We need the frame of a hand tool that presses tapered ball joint studs out of their eyes, 4,000 a year. It reaches between the joint's housing and the eye, round a stud up to 18 mm thick, without cutting the rubber boot on the housing side, and its bearing face holds the eye back with 29 kN. Measure from that face and from the pivot line: the stud's axis is 45.5 mm to the front, and an M16 x 1.5 screw, square to the face, is 67.5 mm to the rear and pushes back with 19.5 kN.

A 10.85 mm pin carries a 21 mm wide lever and pulls away from the face with 48.5 kN. By hand it is moved between two positions, 11 and 26 mm out from the face on the eye's side. The lever's crown has a 10.5 mm radius round the pin, and its edges are rounded to 3.5 mm. The pin's head and its sprung catch need outer faces 40 mm apart. Expect salt, oil and shock.

The pin's 48.5 kN wants support on both sides of the lever, so I put two lugs under the fork, each 9.3 mm thick. Between the chamfers of their 11 mm holes the bearing pressure is 48,500 / (2 x 8.3 x 10.85) = 270 MPa. The gap is 21.4 mm wide and stops 0.2 mm short of the bearing face's level, which leaves the lever's crown about 0.3 mm in the inner position.

At 4,000 a year forging dies pay. The body is drop forged in 42CrMo4 with the lugs as one block, then milled, reamed, tapped, hardened to 48 HRC and plated with nickel and chrome. Within four hours of plating it is baked at 200 °C for 24 hours, because steel this hard takes up hydrogen in the bath and could crack later under load. The lugs' roots get radii of 9 mm in front and 6 mm behind, because the load turns the corner there. The arm is 30 x 16.5 mm and bends at about 700 MPa beside the rear root.

The slot is 20 mm wide. A scoop on the housing side leaves a 1 mm lip to slip under the boot.

The model, in CadQuery:

```python
"""Fork body."""

from math import cos, radians, sin, tan
import cadquery as cq

stud_arm = 45.5  # from the pivot to the stud, at the centre of the slot's end
draft = 5
hole_d, hole_chamfer = 11, 0.5
fork_w, fork_len, tip_t, root_t = 40, 66.5, 11, 13
tip_slope, tip_r, edge_r = 12, 8, 3
ramp_x0, ramp_x1, ramp_r = 3.5, 11.5, 10
arm_w, arm_len, arm_bottom, arm_top, arm_end_r = 30, 93, 0.5, 17, 12
shoulder_x0, shoulder_x1, shoulder_r, neck_r = 18.5, 23, 5.5, 6
step_x, step_h, step_r = -27.5, 1, 8  # where the flat face ends and runs out
seat_x, slot_w, slot_flare, mouth_r, lip_t, rim_r = -stud_arm, 20, 4, 2.5, 1, 1.5
scoop = [(seat_x, slot_w / 2, slot_flare, lip_t), (-42.5, 11.5, 2, 6), (-36.5, 14.5, 0, root_t)]  # centre, radius, flare, height
inner_z, hole_pitch = -11, 15
pivot_z = inner_z - hole_pitch
lug_w, lug_slope = 21, 17  # across the outer hole
lug_r = 9  # the lugs' tips, behind the pin's head
root_r, blend_r = 9, 6
gap_w, gap_z, gap_r = 21.4, -0.2, 4  # clevis gap: width, top, corner radius
screw_x = 67.5
thread_d = 16
sink_d = 18.5
exit_d = 16.5


def rounded(workplane, corners):
    """An outline through corners (x, y, radius), each rounded by its own radius."""
    wire = cq.Wire.makePolygon([cq.Vector(x, y, 0) for x, y, _ in corners], close=True)
    for x, y, r in corners:
        if r:
            point = cq.Vector(x, y, 0)
            corner = min(wire.Vertices(), key=lambda v: (v.Center() - point).Length)
            wire = wire.fillet2D(r, [corner])
    return workplane.newObject([wire.moved(cq.Location(workplane.plane))]).toPending()


def u_shape(x, r, flare, z):
    """A U at height z that is closed round x and opens by flare past the fork's tips."""
    end_x, end_y = x + r * sin(radians(flare)), r * cos(radians(flare))
    mouth_x = -fork_len - edge_r
    mouth_y = end_y + (end_x - mouth_x) * tan(radians(flare))
    return (
        cq.Workplane("XY", origin=(0, 0, z))
        .moveTo(end_x, -end_y)
        .threePointArc((x + r, 0), (end_x, end_y))
        .lineTo(mouth_x, mouth_y)
        .lineTo(mouth_x, -mouth_y)
        .close()
    )


def slot_cutter():
    """The slot for the stud, with its rounded mouth."""
    mouth = cq.Workplane("XY").box(edge_r, fork_w, 2 * root_t).translate((-fork_len - edge_r / 2, 0, 0))
    return (
        u_shape(seat_x, slot_w / 2, slot_flare, -root_t)
        .extrude(2 * root_t)
        .union(mouth)
        .edges("|Z")
        .edges(cq.selectors.BoxSelector((-fork_len - 1, 1 - fork_w / 2, -1), (-fork_len + 1, fork_w / 2 - 1, 1)))
        .fillet(mouth_r)
    )


def lug_half(z):
    """Half the length of a lug at height z."""
    return lug_w / 2 + (z - pivot_z) * tan(radians(lug_slope))


def side_block(rear_r, width):
    """The body from the side, with the V of the lugs, as a block of the given width."""
    apex_z = pivot_z - lug_w / 2 / tan(radians(lug_slope))
    corners = [(-fork_len, -step_h, 0), (-lug_half(-step_h), -step_h, root_r), (0, apex_z, lug_r), (lug_half(arm_bottom), arm_bottom, rear_r),
               (arm_len + 1, arm_bottom, 0), (arm_len + 1, arm_top, 0), (ramp_x1, arm_top, ramp_r), (ramp_x0, root_t, ramp_r),
               (-fork_len + (tip_t + step_h) * tan(radians(tip_slope)), tip_t, tip_r)]
    return rounded(cq.Workplane("XZ", origin=(0, width / 2, 0)), corners).extrude(width)


def lug_block():
    """What lies below the fork: the lugs with their front root."""
    below = cq.Workplane("XY", origin=(0, 0, -step_h)).rect(2 * arm_len, 2 * fork_w).extrude(-fork_len)
    return side_block(0, fork_w).intersect(below)


def fillet_nearest(body, point, r):
    """Fillet the edge that passes closest to point."""
    vertex = cq.Vertex.makeVertex(*point)
    edge = min(body.edges().vals(), key=lambda e: e.distance(vertex))
    return body.newObject([edge]).fillet(r)


def solid_body():
    """Fork, scoop, arm and the block of the lugs, before slot, gap and holes are cut."""
    plan = [(arm_len, arm_w / 2, arm_end_r), (shoulder_x1, arm_w / 2, neck_r), (shoulder_x0, fork_w / 2, shoulder_r), (-fork_len - 1, fork_w / 2, 0)]
    body = (
        rounded(cq.Workplane("XY", origin=(0, 0, -step_h - blend_r)), plan + [(x, -y, r) for x, y, r in reversed(plan)])
        .offset2D(blend_r * tan(radians(draft)), "intersection")
        .extrude(arm_top + 2 * blend_r, taper=draft)
        .intersect(side_block(blend_r, 2 * fork_w))
    )
    for z in (arm_top, arm_bottom):  # each fillet runs on round its whole rim
        body = fillet_nearest(body, (screw_x, arm_w / 2, z), edge_r)
    body = body.intersect(cq.Workplane("XY").box(2 * arm_len, fork_w, 4 * arm_top))  # the draft ends at the lugs' faces
    scoop_cutter = cq.Solid.makeLoft([u_shape(*section).val() for section in scoop])
    body = body.cut(cq.Workplane(obj=scoop_cutter))
    scoop_end = scoop[-1][0] + scoop[-1][1]
    body = fillet_nearest(body, (scoop_end, 0, root_t), rim_r)
    return body.union(lug_block())


# flat face that bears on the eye
flat = (
    cq.Workplane("XY")
    .box(fork_len, 2 * fork_w, fork_w)
    .edges("|Y")
    .fillet(step_r)
    .translate((step_x + step_r - fork_len / 2, 0, -fork_w / 2))
)
# clevis gap
gap = (
    cq.Workplane("XY")
    .box(2 * fork_len, gap_w, fork_len)
    .edges("|X")
    .fillet(gap_r)
    .translate((0, 0, gap_z - fork_len / 2))
)
body = solid_body().cut(flat).cut(gap).cut(slot_cutter())

for side in (1, -1):  # from both faces of each lug
    for y in (fork_w / 2, -gap_w / 2):
        face = cq.Plane(origin=(0, side * y, 0), xDir=(0, 0, 1), normal=(0, side, 0))
        body = (
            body.copyWorkplane(cq.Workplane(face))
            .pushPoints([(inner_z, 0), (pivot_z, 0)])
            .cskHole(hole_d, hole_d + 2 * hole_chamfer, 90, fork_w / 2)
        )

body = (
    body.copyWorkplane(cq.Workplane("XY", origin=(screw_x, 0, arm_top)))
    .pushPoints([(0, 0)])
    .cskHole(thread_d, sink_d, 90, arm_top)
)
body = (
    body.copyWorkplane(cq.Workplane("YX", origin=(screw_x, 0, arm_bottom)))
    .pushPoints([(0, 0)])
    .cskHole(thread_d, exit_d, 90, arm_top)
)

result = body
```
